We need the hard point inside a foam tail boom that the whole tail is screwed to. Datum: the centre line at the tailplane's leading edge, y aft.

Two M3 screws come up from below at y = 25 and y = 101, each through a 7 mm washer glued to your part. The rear one pulls a 5 mm post, with a 0.3 mm chamfer round its foot, down onto your top face. The front one does the same through a 5.2 mm stack of plastic tongues. With the fin pushed sideways, each screw can pull about 200 N.

Three 1.2 mm servo leads turn off just above you, between y = 40 and 56, and their slack needs somewhere to hang. The boom's skin is 28 mm from the centre line at y = 12 and 15 mm at y = 112; keep 3 mm of foam outside you. The boom is glued shut round the part. 3,000 a year.

The screws need something that foam is not: a plate that creeps little under clamping. Plywood of 3 mm does this, glues well to foam, and is laser cut without a tool.

Under a 7 mm washer and round a 3.4 mm hole there are 29 mm² of wood, so 200 N presses with about 7 MPa. On bare wood the rear post, 4.4 mm across at its chamfered foot, has only 6 mm² to stand on, and presses with about 33 MPa, more than three times what birch takes across the grain: a hard side load then dents the plate and slackens the screw. So a second M3 washer, 7 mm wide and 0.5 mm thick, is glued round the rear hole on the top face before the boom is shut, and the post presses on 29 mm² of wood, with about 7 MPa. The fuselage's designer is asked for a recess in the foam above, 7.6 mm wide and 0.5 mm deep, and the fin's designer to set the rear post 0.5 mm higher, in a hole 0.5 mm deeper. A 10 mm screw still reaches 6 mm into the post. The joint is still to be tested under a hard side load.

The outline follows the boom: 50 mm wide at y = 12 and 23 mm at y = 112, which leaves about 3 mm of foam outside. Its long edges are let into both walls and spread the load along 100 mm of glue.

A window of 20 × 26 mm, centred at y = 49, lets the slack of the leads hang through. At least 8 mm of wood remains on each side of it.

The part in CadQuery (millimetres):

```python
"""Tail seat. Its underside is drawn at z = 0, which lies 5.6 mm below the datum in the boom."""

import cadquery as cq

TAIL_LEAD_Y = 47
TONGUE_T = 2.6
WASHER_T = 0.5  # an M3 washer, glued round the rear hole on the top face, carries the rear post
POSTS = [(25, TONGUE_T), (101, WASHER_T - TONGUE_T)]  # y of the fin's posts, and height of their feet from the datum
TAIL_SEAT = [(12, 25), (112, 11.5)]  # y, half width
PLY = 3


def tray_outline(rows):
    return [(half, y) for y, half in rows] + [(-half, y) for y, half in rows[::-1]]


lead_window = (
    cq.Workplane("XY")
    .center(0, TAIL_LEAD_Y + 2)
    .rect(20, 26)
    .extrude(PLY)
    .edges("|Z")
    .fillet(4)
)

seat = (
    cq.Workplane("XY")
    .polyline(tray_outline(TAIL_SEAT))
    .close()
    .pushPoints([(0, y) for y, _ in POSTS])
    .circle(1.7)
    .extrude(PLY)
    .cut(lead_window)
)

result = seat
```
